- Output gear of a small camera drive. It is also the middle disc of a slip clutch that protects the gearmotor from knocks.
- Mates with a stainless pinion: module 0.5, 14 teeth, profile shift +0.3, teeth 3.6 mm long, axes 14.5 mm apart.
- Turns on the clutch hub's seat, 10.46 mm in diameter, when the clutch slips.
- A phenolic lining, 10.7 mm inside and 20 mm outside, presses on each face with up to 404 N, greased, friction 0.12.
- Slip torque wanted: 0.8 N m.
- Gear room: 23.6 mm across.
- Sealed housing, greased.
- 60 a year.

The 14.5 mm between axes at module 0.5 makes 58 teeth in all, so this wheel has 44. The pinion's shift of +0.3 is met by -0.3 here, which keeps the standard centre distance. The tips then reach 22.7 mm and turn freely in the 23.6 mm room.

Phosphor bronze runs well on both the stainless pinion and the stainless hub. The blank is turned, then hobbed on its finished 10.5 mm bore, so the teeth run true to it.

At 0.8 N m the teeth carry 0.8 / 0.011 = 73 N. A face 3 mm wide is enough, and it lies inside the pinion's 3.6 mm with 0.3 mm over at each end.

Each face is relieved by 0.2 mm out to 13 mm across. The linings then bear only from there to 20 mm, at a mean radius of 8.25 mm: 2 × 0.12 × 404 × 8.25 = 0.8 N m. Without the relief the mean radius would fall to about 7.7 mm, and the torque with it.

CAD program (CadQuery, mm):

```python
"""Spur wheel."""

import math
import cadquery as cq

EDGE = 0.3  # broken edge
SPUR_M = 0.5
SPUR_WHEEL = 44
SPUR_SHIFT = 0.3
BACKLASH = 0.05
WHEEL_W = 3
WHEEL_RELIEF_D = 13
WHEEL_RELIEF = 0.2
CLUTCH_SEAT_D = 10.5


def polar(radius, angle):
    return radius * math.cos(math.radians(angle)), radius * math.sin(math.radians(angle))


def spur_outline(teeth, shift):
    """Involute teeth of 20 degrees, one of them on +x."""
    pitch = SPUR_M * teeth / 2
    base, tip, root = pitch * math.cos(math.radians(20)), pitch + (1 + shift) * SPUR_M, pitch - (1.25 - shift) * SPUR_M
    involute = lambda r: math.degrees(math.tan(a := math.acos(min(base / r, 1))) - a)
    half = lambda r: 90 / teeth + math.degrees((shift * SPUR_M * math.tan(math.radians(20)) - BACKLASH / 2) / pitch) + involute(pitch) - involute(r)
    foot = max(base, root)
    flank = (foot + tip) / 2
    outline = cq.Workplane("XY").moveTo(*polar(root, -half(root)))
    for k in range(teeth):
        mid = 360 * k / teeth
        if foot > root:
            outline = outline.lineTo(*polar(foot, mid - half(foot)))
        outline = (
            outline
            .threePointArc(polar(flank, mid - half(flank)), polar(tip, mid - half(tip)))
            .threePointArc(polar(tip, mid), polar(tip, mid + half(tip)))
            .threePointArc(polar(flank, mid + half(flank)), polar(foot, mid + half(foot)))
        )
        if foot > root:
            outline = outline.lineTo(*polar(root, mid + half(root)))
        outline = outline.threePointArc(
            polar(root, mid + 180 / teeth), polar(root, mid + 360 / teeth - half(root))
        )
    return outline.close()


relief = cq.Workplane("XY").circle(WHEEL_RELIEF_D / 2).extrude(WHEEL_RELIEF)

wheel = (
    spur_outline(SPUR_WHEEL, -SPUR_SHIFT)
    .extrude(WHEEL_W)
    .cut(relief)
    .cut(relief.translate((0, 0, WHEEL_W - WHEEL_RELIEF)))
    .faces(">Z")
    .workplane(origin=(0, 0, 0))
    .hole(CLUTCH_SEAT_D)
    .faces(">Z[-2]")
    .edges(cq.selectors.RadiusNthSelector(0))
    .chamfer(EDGE)
)

result = wheel
```
